The minute hand of this wall clock sits on the movement's brass shaft. The seat is 3.5 mm across with two flats 2.8 mm apart, and is 0.41 mm long. Behind it is a 4 mm shoulder, 12.0 mm in front of the dial's face. In front, a cap nut with a 5 mm neck screws down on a stud.

The hour hand's front face is 9.0 mm in front of the dial; keep at least 1 mm from it. Hour marks lie on a 153 mm circle and their outer edges are 79.3 mm from the centre. The hand should reach across them, and be easy to see in black on gold.

The motor gives 300 µN·m, and the hand must not use more than half of that at a quarter to the hour, when it lies level on its way up. Dry indoor rooms. Quantity: 20,000 a year.

Weight decides the material, because the motor lifts the whole hand from half past to the hour. In 0.46 mm aluminium 5052-H32, a bar 2.8 mm wide that reaches 80 mm has an imbalance of 108 µN·m, inside the 150 allowed. The same shape in steel would need 317 µN·m.

The 80 mm reach just passes the outer edge of the hour marks.

The hole copies the shaft's section with 0.05 mm all round: 3.6 mm across and 2.9 mm between flats. The flats turn the hand. The sheet is 0.05 mm thicker than the seat is long, so the cap nut clamps the hand against the shoulder before it can bottom on the seat. The 8 mm hub leaves metal all round the nut's 5 mm neck.

The hand is flat, so it stays 3 mm in front of the hour hand. A progressive die punches hole and outline, and black paint follows.

The model, in CadQuery:

```python
"""Minute hand."""

import cadquery as cq

HAND_T = 0.46
MINUTE_L = 80
MINUTE_W = 2.8
MINUTE_HUB = 8
SHAFT_D = 4
MINUTE_SEAT = 3.5
MINUTE_FLATS = 2.8
RUN = 0.05


def hand_blank(length, width, hub):
    return (
        cq.Workplane("XY")
        .circle(hub / 2)
        .extrude(-HAND_T)
        .center(0, length / 2)
        .rect(width, length)
        .extrude(-HAND_T)
    )


def two_flats(play=0):
    """The section of the minute hand's seat."""
    flats = (
        cq.Workplane("XY")
        .rect(MINUTE_FLATS + 2 * play, SHAFT_D)
        .extrude(-HAND_T)
    )
    return (
        cq.Workplane("XY")
        .circle(MINUTE_SEAT / 2 + play)
        .extrude(-HAND_T)
        .intersect(flats)
    )


result = hand_blank(MINUTE_L, MINUTE_W, MINUTE_HUB).cut(two_flats(RUN))
```
